This gear turns a switch's cross shaft when a spring-driven pinion snaps over. The datum is the point where the two axes cross; distances are in mm.

- Pinion: axis forward, 10 teeth, module 1.5, 25° pressure angle, profile shift +0.2. Its teeth run from 9 to 14 forward, where a 25 collar begins. It turns 76.5°; the shaft must turn 45°.
- Shaft: 7 × 8 key steel, to be driven by the wheel. A 3 mm pin, 16 long, crosses it 2.5 right of the datum and may only retain it.
- Bearing: 16.2 bore in plastic, from 14.1 to 18 right; its inner face takes thrust.
- Next rotor's hub: ends 5.2 left.
- End stops: two rubber pads, 22.5° either side of straight back. Their faces span radii 16.5 to 25.5 and lie 2 outside the radial lines. The wheel must land on them with up to 3.4 J.
- Case wall: 27.5 behind the axis.
- Torque: 17 N m at worst.
- Volume: 20,000 a year.

Turning 76.5° into 45° needs a ratio of 1.7, so 17 teeth run with the pinion's 10. Teeth, hub, journal and stop come out of one mould: I use metal injection moulding in 42CrMo4, hardened afterwards. At a mean radius of 11.2 mm, 17 N m puts about 1.5 kN on the teeth.

The stop is a vane 4 mm thick that reaches radius 26.5 mm. It spans the pads' faces from 16.5 to 25.5 mm and clears the case wall. Stopping the wheel here keeps the landing shock of the shaft and rotors off the teeth.

The oblong bore is cored from both ends and narrows to a waist 2 mm left of the datum, with 0.06 mm a side round the shaft. Its flats drive. The cross hole is 3.5 mm for a 3 mm pin, so the pin carries no torque, and the 16.8 mm hub hides its ends.

On the right a 15.95 mm journal runs in the case, and a 19.5 mm collar takes thrust with 0.1 mm of play.

CAD program (CadQuery, mm):

```python
"""Bevel wheel. The origin is the datum, with X forward, Y down and Z right; the wheel is drawn 45 degrees short of its first stop."""

import cadquery as cq
from math import acos, atan, atan2, cos, degrees, hypot, pi, radians, sin, tan

PITCH = 36
DRAFT = 0.5
PLAY = 0.2
SIDE = PITCH / 2
BEARING_D = 16.1
SHAFT, SHAFT_CORNER = (7, 8), 0.5  # key steel to DIN 6880, which enters no rotor that stands a quarter turn wrong
THROW = 45
SHAFT_FIT = 0.06
HUB_LEFT = 14
HUB_LAP = 9
CASE_BEARING_END = 14.1
MODULE, PINION_TEETH, WHEEL_TEETH, PRESSURE_ANGLE, PROFILE_SHIFT, BACKLASH = 1.5, 10, 17, 25, 0.2, 0.15
WHEEL_TOE = 4.5
WHEEL_HEEL = 11
WHEEL_BACK = 12
WHEEL_D = 27
WHEEL_HUB = 16.8
WHEEL_WAIST = -2
WHEEL_PIN_AT = 2.5
WHEEL_COLLAR, WHEEL_PIN_HOLE = 19.5, 3.5  # the flats drive the shaft; the pin only keeps it in
VANE, VANE_R, VANE_END = 4, 26.5, -2  # at each end of the throw a vane on the wheel lands on a rubber buffer


def polar(radius, angle):
    return radius * cos(radians(angle)), radius * sin(radians(angle))


def disc(diameter):
    return cq.Sketch().circle(diameter / 2)


def prism(sketch, start, end, angle=DRAFT):
    """The sketch extruded along Z from start to end, narrowing by the draft angle."""
    root = cq.Plane(origin=(0, 0, start), xDir=(1, 0, 0), normal=(0, 0, end - start))
    return cq.Workplane(root).placeSketch(sketch).extrude(abs(end - start), taper=angle)


def shaft_section(grow=0):
    x, y = (size + 2 * grow for size in SHAFT)
    return cq.Sketch().rect(x, y).vertices().fillet(SHAFT_CORNER).reset()


def shaft_bore(mouth, waist):
    return prism(shaft_section(SHAFT_FIT + abs(mouth - waist) * tan(radians(DRAFT))), mouth, waist)


def bevel_teeth(teeth, mate, shift, toe, heel, diameter):
    """A straight bevel gear with its apex at the origin, from z = toe to heel; involute on the back cone."""
    cone, slant = atan2(teeth, mate), MODULE * hypot(teeth, mate) / 2
    pitch_r, pressure = slant * tan(cone), radians(PRESSURE_ANGLE)
    flank = []
    for height in ((shift - 1.25) * MODULE, shift * MODULE, (shift + 1) * MODULE):
        roll = acos(min(1, pitch_r * cos(pressure) / (pitch_r + height)))
        half = ((pi + 4 * shift * tan(pressure)) * MODULE - BACKLASH) / 4 / pitch_r + tan(pressure) - pressure - tan(roll) + roll
        flank.append((tan(cone + atan(height / slant)), degrees(half / cos(cone))))
    sections = []
    for z in (toe, heel):
        section = cq.Workplane("XY", origin=(0, 0, z))
        for k in range(teeth):
            middle = k * 360 / teeth
            rise, fall = ([polar(z * r, middle + way * a) for r, a in flank] for way in (-1, 1))
            section = section.lineTo(*rise[0]) if k else section.moveTo(*rise[0])
            section = section.threePointArc(rise[1], rise[2]).lineTo(*fall[2]).threePointArc(fall[1], fall[0])
        sections.append(section.close().val())
    gear = cq.Workplane(obj=cq.Solid.makeLoft(sections, True))
    return gear.intersect(prism(disc(diameter), heel + 0.1, toe - 1, 2))


drilled = True

end = HUB_LAP - HUB_LEFT
vane = prism(cq.Sketch().push([(VANE_R / 2, 0)]).rect(VANE_R, VANE).reset(), WHEEL_BACK, VANE_END)
wheel = (
    bevel_teeth(WHEEL_TEETH, PINION_TEETH, -PROFILE_SHIFT, WHEEL_TOE, WHEEL_HEEL, WHEEL_D)
    .rotate((0, 0, 0), (0, 0, 1), THROW - 90)
    .union(prism(disc(WHEEL_D + PLAY), WHEEL_BACK, WHEEL_HEEL))
    .union(prism(disc(WHEEL_HUB), WHEEL_BACK, end))
    .union(vane.rotate((0, 0, 0), (0, 0, 1), 90 + THROW / 2))
    .union(prism(disc(WHEEL_COLLAR), WHEEL_BACK, CASE_BEARING_END - 0.1))
    .union(prism(disc(BEARING_D - 0.15), WHEEL_BACK, SIDE - PLAY))
)
for mouth in (end, SIDE - PLAY):
    wheel = wheel.cut(shaft_bore(mouth, WHEEL_WAIST))
if drilled:
    pin_hole = cq.Workplane("YZ").center(0, WHEEL_PIN_AT).circle(WHEEL_PIN_HOLE / 2).extrude(WHEEL_HUB, both=True)
    wheel = wheel.cut(pin_hole)

result = wheel
```
